Frame of a drawing toy shaken by its motor; 50,000 a year. Origin: centre of top face, x toward one arm, z up, in mm.
- Three arms swivel on M3 bolts at radius 40, every 120°; their forks, slotted 3 about z −1, swing 83° either way, the one at 240° only 79° toward the switch, and bend the frame with 200 N mm.
- Motor, shaft up: 20.1 across, 15.1 over flats, 25 long, nose 6.15×1.7; front face at z 12, x −16 or 0. Its cover clamps it from two screws at y −12.2 and 16.2, z −7.
- LR6 cell beneath, along y at x 22.6, thrust 12 N; contacts 10 wide hook over z −15.
- Switch 4.6×9×5 at (2.2, −37.2), knob travel 2; cover screws at (9, −25.4), (−4.6, −25.4), z −7.
- Dome Ø62, pegs Ø5×3.9 at radius 32.6, 70° and 250°.
- Rivets Ø3×4 at (0.5, −20.2), (0, 24.4).

One ABS moulding carries everything, so its seats need no aligning at assembly. The plate is 2 mm thick and grows to 3 mm at the ears, where 200 N mm across the bolt hole gives about 23 MPa. A scallop on each side of an ear lets the fork swing.

The two motor places overlap, so they share one tower with 1.5 mm walls. Crush ribs grip the motor's nose and flats, because a loose motor would rattle.

The cell is held by two clips, 16 mm wide and 1.6 mm thick at the root, thinning toward the end so that they bend evenly. Slits free them from the side walls. Their barbs would be undercuts; a window in the plate above each lets the mould form them without side cores. Notched end walls take the contacts, and ribs beside each contact give its edges something to bite.

Bosses, posts and sockets all hang from the underside and are drafted the same way.

CAD program (CadQuery, mm):

```python
"""Baseplate."""

import math
import cadquery as cq

DRAFT = 1
FINE_DRAFT = 0.6  # seats, ribs and bores
SHUT_DRAFT = 4  # notches and windows, where steel shuts on steel
LEAD_IN = 0.3
PRESS = 0.2  # on the diameter, over the crush ribs
RIB_COUNT, RIB_H, RIB_ROOM = 6, 0.4, 0.1  # between its crush ribs a bore stays RIB_ROOM over size
BOLT_HOLE_D = 3.2
SCREW_L = 6.5
PILOT_D, SCREW_HOLE_D, SCREW_FLOOR = 1.8, 2.6, 1.3
PILOT_DEPTH = SCREW_L - SCREW_FLOOR + 0.6
MOTOR_D = 20.1
MOTOR_FLATS = 15.1
NOSE_D = 6.15
MOTOR_PLAY = 0.2
PLATE_R = 44.5
PLATE_T = 2
ARM_COUNT, ARM_R = 3, 40
EAR_R, EAR_T, EAR_PAD_R = 5, 3, 4.4
NECK_FROM, NECK_W = 30.8, 29
SCALLOP_R, SCALLOP_ANGLE, LOBE_CORNER_R = 7.6, 83, 3
TOWER_H, TOWER_WALL = 13.5, 1.5
SEAT_X = (-16, 0)  # the outer and the central motor seat
MOTOR_Z = TOWER_H - TOWER_WALL
CAN_RIB_X, CAN_RIB_L, CAN_RIB_RAMP = 4, 2, 2  # crush ribs on the motor's flats, under the tower's roof
BOSS_D, BOSS_Z = 5, -7
COVER_SCREW_Y = (-12.2, 16.2)
CASE_X, CASE_L, BAY_W, CASE_WALL = 22.6, 60, 15, 1.2
END_WALL, END_Z, SIDE_Z = 1.6, -16.6, -11.5
NOTCH_W, NOTCH_Z = 7, -15
SIDE_BLEND_R = 2.5
CLIP_L, CLIP_T, CLIP_GAP, CLIP_Z, CLIP_TAPER = 16, 1.6, 1.6, -14.6, 2.5
BARB, BARB_L, BARB_Z, BARB_LAND = 1.4, 5, -11.9, 0.3
GUIDE_T, GUIDE_H, GUIDE_Z = 1.2, 1.4, -13.5  # ribs beside each contact
WINDOW_W, WINDOW_L = 3.2, 7.4
POST_D, POST_Z = 6.8, -7.2
POSTS = ((0.5, -20.2), (0, 24.4))
DOME_SCREW_R, DOME_SCREW_ANGLE = 32.6, 70
SOCKET_D, SOCKET_Z, SOCKET_PLAY = 7.3, -5.2, 0.3
SWITCH_X, SWITCH_Y = 2.2, -37.2
SWITCH_W = 4.6
SWITCH_L = 9
SWITCH_TRAVEL = 2
KNOB = 2.6
KNOB_PLAY = 0.7
HOOD_W, HOOD_FRONT, HOOD_BACK, HOOD_WALL = 7.6, -5.8, 9.7, 1.2
COLLAR_Z = -5
HOOD_SCREWS = ((6.8, 11.8), (-6.8, 11.8))
TIE_T, TIE_Y = 1.4, 6.5  # ribs from the collar to those two bosses
PEG_D = BOSS_D
CONTACT_W = 10
SLEEVE_D = 3
SLEEVE_L = 4
SLEEVE_FLANGE_D = 4.5
SLEEVE_SUNK = 0.5  # the rivet's flange lies this deep in the post; a plastic plug then covers it, out of reach of a pin
UP = cq.Vector(0, 0, 1)
DOWN = cq.Vector(0, 0, -1)


def lean(height, angle):
    """How far a drafted wall moves in over its height."""
    return height * math.tan(math.radians(angle))


POCKET_GROW = MOTOR_PLAY / 2 + lean(MOTOR_Z + PLATE_T, FINE_DRAFT)


def polar(radius, angle):
    return cq.Vector(radius * math.cos(math.radians(angle)), radius * math.sin(math.radians(angle)))


def level(z):
    return cq.Workplane("XY", origin=(0, 0, z))


def at(shape, places, z=0):
    """Copies of a shape, at several places on one level."""
    return level(z).pushPoints(places).eachpoint(lambda loc: shape.moved(loc), True)


def cone(root, tip, height, way=UP):
    return cq.Solid.makeCone(root, tip, height, cq.Vector(0, 0, 0), way)


def peg(d, height, angle=FINE_DRAFT, way=UP):
    """A drafted boss or core pin, d across at its root, that stands on z = 0 or hangs from it."""
    return cone(d / 2, d / 2 - lean(height, angle), height, way)


def slab(x0, x1, y0, y1, z0, z1, taper=0, r=0):
    """A block that has its full size at z0 and narrows toward z1."""
    plane = cq.Plane(((x0 + x1) / 2, (y0 + y1) / 2, z0), (1, 0, 0), (0, 0, 1 if z1 > z0 else -1))
    if r:
        base = cq.Workplane(plane).placeSketch(cq.Sketch().rect(x1 - x0, y1 - y0).vertices().fillet(r))
    else:
        base = cq.Workplane(plane).rect(x1 - x0, y1 - y0)
    return base.extrude(abs(z1 - z0), taper=taper)


def rectangle(z, x0, x1, y0, y1):
    return cq.Wire.makePolygon([cq.Vector(x, y, z) for x, y in ((x0, y0), (x1, y0), (x1, y1), (x0, y1))], close=True)


def pilot_hole(d):
    """A cored hole for a thread-forming screw, rising from z = 0."""
    r = d / 2
    points = [(0, 0), (r + LEAD_IN, 0), (r, LEAD_IN), (r - lean(PILOT_DEPTH, FINE_DRAFT), PILOT_DEPTH), (0, PILOT_DEPTH)]
    return cq.Workplane("XZ").polyline(points).close().revolve(360, (0, 0), (0, 1)).val()


def crush_ribs(tip_d, count, height):
    """Pointed ribs round a bore, their tips on a circle tip_d across."""
    rib = cq.Workplane("XY").polyline([(0, 0), (RIB_H, -RIB_H), (RIB_H, RIB_H)]).close().extrude(height).val()
    return cq.Workplane("XY").polarArray(tip_d / 2, 0, 360, count).eachpoint(lambda loc: rib.moved(loc), True)


def ribbed_bore(d, depth):
    """A cored hole, rising from z = 0, that grips a part d across with its crush ribs."""
    floor, tip = (d + RIB_ROOM) / 2, (d - PRESS) / 2
    mouth = floor + lean(depth, FINE_DRAFT)
    return (
        cq.Workplane(obj=peg(2 * mouth, depth))
        .cut(crush_ribs(2 * tip, RIB_COUNT, depth))
        .union(cq.Workplane(obj=cone(mouth + LEAD_IN, tip - 0.05, 2 * LEAD_IN)))
        .val()
    )


def motor_plan(z, grow, x0, x1):
    """The motor's flat-sided outline, grown all round and drawn out from x0 to x1."""
    r, half = MOTOR_D / 2 + grow, MOTOR_FLATS / 2 + grow
    flat = math.sqrt(r * r - half * half)
    return (
        level(z)
        .moveTo(x1 + flat, -half)
        .threePointArc((x1 + r, 0), (x1 + flat, half))
        .lineTo(x0 - flat, half)
        .threePointArc((x0 - r, 0), (x0 - flat, -half))
        .close()
    )


def motor_pocket_plan():
    """The mouth of the tower, under the plate."""
    return motor_plan(-PLATE_T, POCKET_GROW, *SEAT_X)


def plate_plan(z=0):
    """Three lobes; between them an ear with a scallop on each side."""
    pivot = cq.Vector(ARM_R, 0)
    neck = pivot + polar(EAR_R, SCALLOP_ANGLE)
    scallop = pivot + polar(EAR_R + SCALLOP_R, SCALLOP_ANGLE)
    a, b, c = PLATE_R - LOBE_CORNER_R, scallop.Length, SCALLOP_R + LOBE_CORNER_R
    angle = math.degrees(math.atan2(scallop.y, scallop.x) + math.acos((a * a + b * b - c * c) / (2 * a * b)))
    corner, rim = polar(a, angle), polar(PLATE_R, angle)
    turn = scallop + (corner - scallop).normalized() * SCALLOP_R
    pitch = 360 / ARM_COUNT
    # Ends and middles of the arcs, by turns
    half = [neck, scallop - cq.Vector(SCALLOP_R, 0), turn, corner + ((turn + rim) * 0.5 - corner).normalized() * LOBE_CORNER_R, rim]
    arm = [cq.Vector(p.x, -p.y) for p in reversed(half)] + [pivot + cq.Vector(EAR_R, 0)] + half + [polar(PLATE_R, pitch / 2)]
    points = [polar(p.Length, math.degrees(math.atan2(p.y, p.x)) + k * pitch) for k in range(ARM_COUNT) for p in arm]
    points.append(points[0])
    plan = level(z).moveTo(points[0].x, points[0].y)
    for middle, end in zip(points[1::2], points[2::2]):
        plan = plan.threePointArc(middle, end)
    return plan.close()


def case_sides():
    """The two long sides of the battery case, each with its own +x pointing outward."""
    return [cq.Location((CASE_X, 0, 0), (0, 0, 1), turn) for turn in (0, 180)]


def clip_windows():
    """The openings in the plate through which the mould forms the two barbs that hold the cell."""
    narrow, drift = lean(-BARB_Z, SHUT_DRAFT), lean(-BARB_Z, FINE_DRAFT)
    wall = BAY_W / 2 + drift + 0.05
    top = rectangle(0, wall - WINDOW_W, wall + drift, -WINDOW_L / 2, WINDOW_L / 2)
    tip = rectangle(BARB_Z, wall - WINDOW_W + narrow, wall, narrow - WINDOW_L / 2, WINDOW_L / 2 - narrow)
    return at(cq.Solid.makeLoft([top, tip], True), case_sides())


def can_rib():
    """A pointed crush rib for the motor's flat at +y. It hangs from z = 0, and its ramp leads the can in."""
    tip, base = (MOTOR_FLATS - PRESS) / 2, 2 * RIB_H
    sections = [
        cq.Wire.makePolygon([cq.Vector(0, y, z), cq.Vector(base, y + base, z), cq.Vector(-base, y + base, z)], close=True)
        for z, y in ((0, tip), (-CAN_RIB_L, tip), (-CAN_RIB_L - CAN_RIB_RAMP, tip + RIB_H))
    ]
    return cq.Solid.makeLoft(sections, True)


def side_wall():
    """A quarter of the battery case's side, from the slit beside the clip to its blend into the end wall."""
    inner, x = CASE_L / 2 - END_WALL, BAY_W / 2
    opening = (
        cq.Workplane("YZ", origin=(0, inner + LEAD_IN, SIDE_Z))
        .rect(-CASE_L, END_Z, centered=False)
        .extrude(BAY_W)
        .edges(">Y and >Z")
        .fillet(SIDE_BLEND_R + LEAD_IN)
    )
    wall = slab(x, x + CASE_WALL, CLIP_L / 2 + CLIP_GAP, inner + END_WALL / 2, -PLATE_T, SIDE_Z - SIDE_BLEND_R, FINE_DRAFT)
    return wall.cut(opening).val()


def cell_clip():
    """A tongue of the side wall that thins toward its end, so that it bends evenly."""
    x, y, drift = BAY_W / 2, CLIP_L / 2, lean(-PLATE_T - CLIP_Z, FINE_DRAFT)
    root = rectangle(-PLATE_T, x, x + CLIP_T, -y, y)
    end = rectangle(CLIP_Z, x + drift, x + CLIP_T - lean(-PLATE_T - CLIP_Z, CLIP_TAPER), drift - y, y - drift)
    return cq.Solid.makeLoft([root, end], True)


def dome_screw_places():
    return [polar(DOME_SCREW_R, DOME_SCREW_ANGLE + turn) for turn in (0, 180)]


def boss_places():
    """Screw bosses under the plate: two for each motor seat, two for the switch cover."""
    return [(x, y) for x in SEAT_X for y in COVER_SCREW_Y] + [(SWITCH_X + x, SWITCH_Y + y) for x, y in HOOD_SCREWS]


def make_baseplate():
    under = -PLATE_T
    case_half = BAY_W / 2 + CASE_WALL
    plate = plate_plan().extrude(-PLATE_T).faces(">Z").edges().fillet(0.5)

    # Ears: a friction pad on top; underneath, the whole neck is thickened
    pad_t = (EAR_T - PLATE_T) / 2
    ears = [polar(ARM_R, k * 360 / ARM_COUNT) for k in range(ARM_COUNT)]
    necks = (
        cq.Workplane("XY")
        .polarArray(NECK_FROM, 0, 360, ARM_COUNT)
        .rect(PLATE_R, NECK_W, centered=(False, True))
        .extrude(-EAR_T)
    )
    plate = plate.union(plate_plan(under).extrude(-pad_t).intersect(necks))
    plate = plate.union(at(cone(EAR_PAD_R, EAR_PAD_R - 2 * LEAD_IN, pad_t), ears))
    plate = plate.cut(cq.Workplane("XY").pushPoints(ears).circle(BOLT_HOLE_D / 2).extrude(EAR_T, both=True))

    # Tower: two overlapping seats for a 130 motor
    plate = plate.union(motor_plan(0, POCKET_GROW + TOWER_WALL, *SEAT_X).extrude(TOWER_H, taper=FINE_DRAFT))
    plate = plate.faces(">Z").edges().fillet(0.5)
    plate = plate.cut(motor_pocket_plan().extrude(MOTOR_Z - under, taper=FINE_DRAFT))
    plate = plate.cut(at(ribbed_bore(NOSE_D, TOWER_WALL), [(x, 0) for x in SEAT_X], MOTOR_Z))
    can_ribs = [cq.Location((x + way * CAN_RIB_X, 0, 0), (0, 0, 1), turn) for x in SEAT_X for way in (1, -1) for turn in (0, 180)]
    plate = plate.union(at(can_rib(), can_ribs, MOTOR_Z))

    # Battery case for one AA cell: end walls with a notch and two ribs for a contact, side walls, two clips
    for way in (1, -1):
        y0, y1 = sorted((way * CASE_L / 2, way * (CASE_L / 2 - END_WALL)))
        plate = plate.union(slab(CASE_X - case_half, CASE_X + case_half, y0, y1, under, END_Z, FINE_DRAFT))
        plate = plate.cut(slab(CASE_X - NOTCH_W / 2, CASE_X + NOTCH_W / 2, y0 - 1, y1 + 1, END_Z, NOTCH_Z, SHUT_DRAFT))
        y0, y1 = sorted((way * (CASE_L / 2 - END_WALL - GUIDE_H), way * (CASE_L / 2 - END_WALL / 2)))
        for x0 in (CASE_X - CONTACT_W / 2 - GUIDE_T, CASE_X + CONTACT_W / 2):
            plate = plate.union(slab(x0, x0 + GUIDE_T, y0, y1, under, GUIDE_Z, FINE_DRAFT))
    plate = plate.faces("<Z").edges("|Y").fillet(0.8)
    for piece in (side_wall(), side_wall().mirror("XZ"), cell_clip()):
        plate = plate.union(at(piece, case_sides()))
    plate = plate.cut(clip_windows())
    root, tip = BAY_W / 2 + 0.4, BAY_W / 2 - BARB
    barb = [(root, BARB_Z + root - tip), (tip, BARB_Z), (tip, BARB_Z - BARB_LAND), (root, CLIP_Z)]
    for way in (1, -1):
        points = [(CASE_X + way * x, z) for x, z in barb]
        plate = plate.union(cq.Workplane("XZ").polyline(points).close().extrude(BARB_L / 2, both=True))

    # Switch collar and the slot for the knob
    x, y = SWITCH_X, SWITCH_Y
    plate = plate.union(slab(x - HOOD_W / 2, x + HOOD_W / 2, y + HOOD_FRONT, y + HOOD_BACK, under, COLLAR_Z, DRAFT, 0.8))
    for bx, by in HOOD_SCREWS:
        root = math.copysign(HOOD_W / 2 - TIE_T / 2, bx)
        middle = (x + (root + bx) / 2, y + (TIE_Y + by) / 2, under)
        plane = cq.Plane(middle, (bx - root, by - TIE_Y, 0), (0, 0, -1))
        length = math.hypot(bx - root, by - TIE_Y) + TIE_T
        plate = plate.union(cq.Workplane(plane).slot2D(length, TIE_T).extrude(under - COLLAR_Z, taper=DRAFT))
    half_w, half_l = SWITCH_W / 2 + 0.15, SWITCH_L / 2 + 0.15
    for y0, y1 in ((y - half_l, y + half_l), (y + half_l + HOOD_WALL, y + HOOD_BACK - HOOD_WALL)):
        plate = plate.cut(slab(x - half_w, x + half_w, y0, y1, COLLAR_Z, under, DRAFT))
    slot_w, slot_l = KNOB + KNOB_PLAY, KNOB + SWITCH_TRAVEL + KNOB_PLAY
    plate = plate.cut(slab(x - slot_w / 2, x + slot_w / 2, y - slot_l / 2, y + slot_l / 2, 0, under))

    # Screw bosses, terminal posts, and sockets for the dome's pegs
    plate = plate.union(at(peg(BOSS_D, under - BOSS_Z, DRAFT, DOWN), boss_places(), under))
    plate = plate.cut(at(pilot_hole(PILOT_D), boss_places(), BOSS_Z))
    plate = plate.union(at(peg(POST_D, under - POST_Z, DRAFT, DOWN), POSTS, under))
    plate = plate.cut(at(peg(SLEEVE_FLANGE_D + 2 * RIB_ROOM, SLEEVE_SUNK), POSTS, POST_Z))
    plate = plate.cut(at(ribbed_bore(SLEEVE_D, SLEEVE_L + LEAD_IN), POSTS, POST_Z + SLEEVE_SUNK))
    sockets = dome_screw_places()
    plate = plate.union(at(peg(SOCKET_D, under - SOCKET_Z, DRAFT, DOWN), sockets, under))
    plate = plate.cut(at(peg(PEG_D + SOCKET_PLAY, -SOCKET_Z - SCREW_FLOOR, DRAFT, DOWN), sockets))
    plate = plate.cut(at(cone((PEG_D + SOCKET_PLAY) / 2 + LEAD_IN, PEG_D / 2, SOCKET_PLAY / 2 + LEAD_IN, DOWN), sockets))
    return plate.cut(cq.Workplane("XY").pushPoints(sockets).circle(SCREW_HOLE_D / 2).extrude(SOCKET_Z))


result = make_baseplate()
```
